Design the right half of a toy's gearbox, 100,000 a year. It carries motor, gears and crank inside a plastic body.

Datum: crank axis on the seam. x rearward, y up, z outward, in mm.

- Crank journal: 7 across, from z 13 to its shoulder at 18.8. The body has a 10.8 bore round it from z 17.4.
- Gear pins: 2 across, reaching z 10, at A (8.6, -7.7) and B (11.8, 2.1). Gears' outer faces: z 4.4 on A, -0.4 on B. Largest wheels: 16.4 across on A and B, 18.9 on the crank.
- Motor: axis on the seam from A, 29.5° below rearward. Face 12.5 from A; can 25 long, 20.1 across, 15.1 over flats that stand square to the seam. A boss 6.1 across stands 1.6 out of its face. Behind the can are a boss 6.1 across and 1.5 long, and two tabs 2 wide and 3 long, 6.6 either side of the seam.
- Left half: 2.45 holes at (-13.4, 3.6), (27.6, -5.5) and (22.6, -28.6), for 2.3 x 8 tapping screws whose heads bear 2 from the seam.
- Body: pads at z 16.9 with 2.6 holes at (-8.5, -2.9) and (12, -6), for 2.3 x 6 tapping screws whose heads bear at z 18.2.
- Load: up to 264 N across the crank at z 22.6.

Every axis except the motor's runs square to the seam, so one straight-pull injection mould can form tub, bearings and bosses together and hold their centres. ABS shrinks little, which the gear centres need. Walls are 1.2 mm.

The hardest load is 264 N outside the box. The crank's bearing therefore runs on to z 18.6 as a nose of 10.6 mm, which sits in the body's 10.8 mm bore, so the body's wall shares the load.

Posts reach in from the tub's wall to 0.15 mm from the gears' faces, and hold the pins in 2.06 mm bores.

The motor lies in a cradle that grips its flats, so it can't turn. An arm reaches behind it with a 1.5 mm stop, 0.15 mm clear of the can, and no strap or screw is needed.

Three bosses under the left half's holes, and two stubs that rise to the body's pads, have 1.8 mm pilots for tapping screws.

The model, in CadQuery:

```python
"""Right gearbox half. The crank's axis stands at (0, 80.5). The half is drawn toward +Z and mirrored at the end, so outward is -Z in the result."""

import math
import cadquery as cq

RIB_DRAFT = 0.7  # ribs, bosses and bores, degrees
WALL = 1.5
PLAY = 0.2  # on the diameter of moulded journals


def polar(at, length, degrees):
    return at[0] + length * math.cos(math.radians(degrees)), at[1] + length * math.sin(math.radians(degrees))


HIP = (0, 69.5)
PILOT_D = 1.8
CLEAR_D = 2.6
BOSS_D = 4.8
CRANK_RISE = 11
CRANK = (HIP[0], HIP[1] + CRANK_RISE)
MODULE = 0.5
SHIFT = 0.3
SPREAD = 0.05
Z_PINION = 10
Z_WHEEL = 31
Z_OUTPUT = 36
OUTPUT_WAY, IDLER_WAY, MOTOR_WAY = -42, 72, -29.5
PIN_A = polar(CRANK, MODULE * (Z_PINION + Z_OUTPUT) / 2 + SPREAD, OUTPUT_WAY)  # crown gear and second compound gear
PIN_B = polar(PIN_A, MODULE * (Z_PINION + Z_WHEEL) / 2 + SPREAD, IDLER_WAY)  # first compound gear
PIN_D = 2
PIN_L = 20
CROWN_BACK = -4.4
GEAR_1 = 0.4
CASE_IN, CASE_WALL, BEARING_D, BEARING_OUT = 10.5, 1.2, 10.6, 18.6  # the crank's bearings reach into the body's wall
MOTOR_FACE = 12.5
CRADLE_END = 26
CRADLE_ARM, MOTOR_STOP = 35, (-7, -2, 3)  # an arm of each half reaches behind the motor: end of its side wall; the stop's edges across and its tip
CASE_LUGS = [polar(CRANK, 13.9, 165), polar(polar(PIN_A, 15.5, MOTOR_WAY), 11.3, MOTOR_WAY + 90), polar(polar(PIN_A, 22.5, MOTOR_WAY), 11.3, MOTOR_WAY - 90)]
CASE_STUBS = [polar(CRANK, 9, 199), (12, 74.5)]
STUB_TOP = 16.9
JOURNAL_D = 7
MOTOR_D = 20.1
MOTOR_FLATS = 15.1
MOTOR_L = 25
MOTOR_BOSS_D = 6.1


def tan(degrees):
    return math.tan(math.radians(degrees))


def turned(at, *steps):
    """A solid about Z at a point, from (diameter, z) steps."""
    profile = [(0, steps[0][1]), *((d / 2, z) for d, z in steps), (0, steps[-1][1])]
    return cq.Workplane("XZ", origin=(*at, 0)).polyline(profile).close().revolve(360, (0, 0, 0), (0, 1, 0))


def post(at, d, z0, z1, draft=RIB_DRAFT):
    """A round post of diameter d at z0, narrowing toward z1 (or widening, with a negative draft)."""
    return turned(at, (d, z0), (d - 2 * abs(z1 - z0) * tan(draft), z1))


def pilot(at, mouth, end):
    """A cored hole for a tapping screw, with a lead-in."""
    way = math.copysign(1, end - mouth)
    return turned(at, (CLEAR_D, mouth - way), (CLEAR_D - 0.2, mouth), (PILOT_D, mouth + 0.4 * way), (PILOT_D - 2 * abs(end - mouth) * tan(0.55), end))


MOTOR_DIR = polar((0, 0), 1, MOTOR_WAY)
MOTOR = cq.Plane(origin=(*polar(PIN_A, MOTOR_FACE, MOTOR_WAY), 0), xDir=(0, 0, -1), normal=(-MOTOR_DIR[0], -MOTOR_DIR[1], 0))
ALONG_MOTOR = cq.Plane(origin=(*PIN_A, 0), xDir=(*MOTOR_DIR, 0), normal=(0, 0, 1))


def block(x0, y0, x1, y1, z0, z1, draft=RIB_DRAFT):
    """A drafted block, x along the motor."""
    return (
        cq.Workplane(ALONG_MOTOR)
        .workplane(offset=z0)
        .moveTo((x0 + x1) / 2, (y0 + y1) / 2)
        .rect(x1 - x0, y1 - y0)
        .extrude(z1 - z0, taper=draft)
    )


def gear_room(grow, z0, z1):
    """The tub round the three gear stacks and the motor pinion, grown by a wall."""
    tip = lambda teeth: MODULE * (teeth + 2 - 2 * SHIFT) + 1.4 + 2 * grow
    return (
        post(CRANK, tip(Z_OUTPUT), z0, z1, 1)
        .union(post(PIN_B, tip(Z_WHEEL), z0, z1, 7))
        .union(post(PIN_A, tip(Z_WHEEL + 1), z0, z1, 1))
        .union(block(0, -5 - grow, MOTOR_FACE - CASE_WALL + grow - 0.1 * bool(grow), 5 + grow, z0, z1))
    )


top, flats = CASE_IN + CASE_WALL, MOTOR_FLATS / 2 + 0.08
front, back, wall, (low, high, tip) = MOTOR_FACE - CASE_WALL - 0.1, MOTOR_FACE + MOTOR_L + 0.15, flats + CASE_WALL, MOTOR_STOP


def cradle(inset):
    """The outline of the motor's cradle and its arm, drawn in by inset."""
    x0, x1, x2, x3 = front + inset, CRADLE_END - inset, CRADLE_ARM - inset, back + WALL + 0.35 - inset
    y0, y1, y2, y3 = -wall + inset, low - 0.35 + inset, high + 0.35 - inset, wall - inset
    return [(x0, y0), (x2, y0), (x2, y1), (x3, y1), (x3, y2), (x1, y2), (x1, y3), (x0, y3)]


faces = (-CROWN_BACK, -GEAR_1)
cradle_high = MOTOR_D / 2 + CASE_WALL

half = gear_room(CASE_WALL, 0, top)
half = half.union(
    cq.Workplane(ALONG_MOTOR)
    .polyline(cradle(0)).close()
    .workplane(offset=cradle_high)
    .polyline(cradle(cradle_high * tan(RIB_DRAFT))).close()
    .loft(ruled=True)
)
for at in CASE_LUGS:
    half = half.union(post(at, 6, 0, 7.5))
half = half.union(turned(CRANK, (BEARING_D + 0.15, CASE_IN), (BEARING_D, BEARING_OUT - 0.4), (BEARING_D - 0.8, BEARING_OUT)))
for at in CASE_STUBS:
    half = half.union(post(at, BOSS_D + 0.4, 0, STUB_TOP))

half = half.cut(gear_room(0, -0.5, CASE_IN))
half = half.cut(block(MOTOR_FACE - 0.12, -flats - 0.02, back + 3, flats + 0.02, -0.5, MOTOR_D / 2, 0.55))

# the motor's rear stop
stop_at = (back + WALL / 2, (low + high) / 2)
half = half.union(
    cq.Workplane(ALONG_MOTOR)
    .workplane(offset=tip)
    .moveTo(*stop_at).rect(WALL - 2 * 0.3, high - low - 2 * 0.3)
    .workplane(offset=0.8)
    .moveTo(*stop_at).rect(WALL, high - low)
    .workplane(offset=MOTOR_D / 2 + 0.5 - tip - 0.8)
    .moveTo(*stop_at).rect(WALL + 2 * 0.07, high - low + 2 * 0.07)
    .loft(ruled=True)
)
half = half.cut(cq.Workplane(MOTOR).workplane(offset=-1).circle(MOTOR_BOSS_D / 2 + 0.05).extrude(3))

for at, face in zip((PIN_A, PIN_B), faces):
    half = half.union(post(at, 3.9, face + 0.15, CASE_IN + 0.5, -0.55))
for at, face in zip((PIN_A, PIN_B), faces):
    half = half.cut(turned(at, (PIN_D + 0.5, face), (PIN_D + 0.06, face + 0.5), (PIN_D + 0.06, PIN_L / 2 + 0.1)))
half = half.cut(turned(CRANK, (JOURNAL_D + PLAY - 0.18, 9), (JOURNAL_D + PLAY, BEARING_OUT - 0.3), (JOURNAL_D + PLAY + 0.6, BEARING_OUT)))
for at in CASE_STUBS:
    half = half.cut(pilot(at, STUB_TOP, top))
for at in CASE_LUGS:
    half = half.cut(pilot(at, 0, 8))

result = half.mirror("XY")
```
